Four white LEDs shine forward from a sealed lamp in a pool robot's front. This part is the lamp's clear front.

Requirements, from the centre of the lamp on the shell's outer face, depth inward, in mm:
- The shell has a recess 3.5 deep, its floor 104 x 32, with an opening of 95 x 22 through it, whose middle lies 0.4 below the lamp's centre at that floor. The part covers that opening.
- It is joined watertight to a polycarbonate housing, whose rim is 86.8 x 20.4 outside and 83.8 x 17.4 inside, at depth 3.5. The rim carries a 0.4 bead to be melted by ultrasound.
- The lamp board, 83 x 16.8, lies in the housing with its face at depth 9.5, and must not lift.
- LEDs at 11.2 and 33.6 to each side of the middle.
- 3 m of water outside, air inside; the robot bumps into walls.
- 10,000 a year.

Ultrasonic welding wants the housing's own plastic, so the window is clear polycarbonate, injection moulded in a polished tool.

The plate is 100 x 26 mm and 2 mm thick. It overlaps the opening by 2.5 mm at each end, 2.4 mm above and 1.6 mm below. At 3 m it spans the housing's 17.4 mm under 0.03 MPa: 0.75 x 0.03 x (17.4/2)² = 1.7 MPa, which is little for polycarbonate. Its back is flat where the bead melts into it.

A ring-shaped spigot behind the plate does two jobs. With 0.1 mm of play all round it centres the window in the housing for welding. It also ends 0.1 mm short of the board, which therefore needs no screws.

Over each LED stands a shallow raised disc with a bevelled edge, 9 mm across and 0.6 mm high. It is flat over the middle 7.6 mm, so it does not focus the light as a lens would. Even its top stays 0.9 mm below the shell's face, so a flat wall touches the shell first.

The part in FreeCAD (millimetres):

```python
"""Light window. Its origin is the centre of the lamp on the shell's outer face; z points outward, so depths are negative."""

import math
import FreeCAD as App
import Part
from FreeCAD import Vector

LIGHT_W = 100
LIGHT_H = 26
RECESS = 3.5
LAMPS, LENS_D = [22.4 * (k - 1.5) for k in range(4)], 9
LAMP_DEPTH = 9.5
LAMP_CASE = (43.5, -10.3, 10.3, 3.7)


def tan(degrees):
    return math.tan(math.radians(degrees))


def polar(radius, degrees, z=0.0, about=(0, 0)):
    return Vector(about[0] + radius * math.cos(math.radians(degrees)), about[1] + radius * math.sin(math.radians(degrees)), z)


def ruled(*wires):
    return Part.makeLoft(list(wires), True, True)


def corners(z, half, y0, y1, r):
    """Start, middle and end of the four arcs of a rounded rectangle."""
    arcs = (((half - r, y0 + r), -90), ((half - r, y1 - r), 0), ((r - half, y1 - r), 90), ((r - half, y0 + r), 180))
    return [[polar(r, a + b, z, centre) for b in (0, 45, 90)] for centre, a in arcs]


def joined(arcs):
    edges = []
    for a, b in zip(arcs, arcs[1:] + arcs[:1]):
        edges += [Part.Arc(*a).toShape(), Part.LineSegment(a[2], b[0]).toShape()]
    return Part.Wire(edges)


def ring(z, half, y0, y1, r, off=0.0):
    return joined(corners(z, half + off, y0 - off, y1 + off, r + off))


def tray(z0, z1, half, y0, y1, r, off, draft):
    """A rounded box of the given plan at z0, grown by off, that narrows toward z1."""
    return ruled(ring(z0, half, y0, y1, r, off), ring(z1, half, y0, y1, r, off - abs(z1 - z0) * tan(draft)))


def pane(w, h, r, z):
    return ring(z, w / 2, -h / 2, h / 2, r)


window = ruled(pane(LIGHT_W, LIGHT_H, 4, -RECESS), pane(LIGHT_W - 0.05, LIGHT_H - 0.05, 4, 1 - RECESS), pane(LIGHT_W - 1, LIGHT_H - 1, 3.5, -RECESS + 2))
# A spigot that sets it in the housing and holds the board down
spigot = tray(-RECESS, -LAMP_DEPTH + 0.1, *LAMP_CASE, off=-1.7, draft=1).cut(tray(-LAMP_DEPTH, -RECESS, *LAMP_CASE, off=-3, draft=1))
# A shallow flat disc with a bevelled edge over each lamp
lenses = [Part.makeCone(LENS_D / 2, LENS_D / 2 - 0.6 * tan(50), 0.6, Vector(x, 0, 2 - RECESS)) for x in LAMPS]

result = window.multiFuse([spigot] + lenses).removeSplitter()
Part.show(result)
```
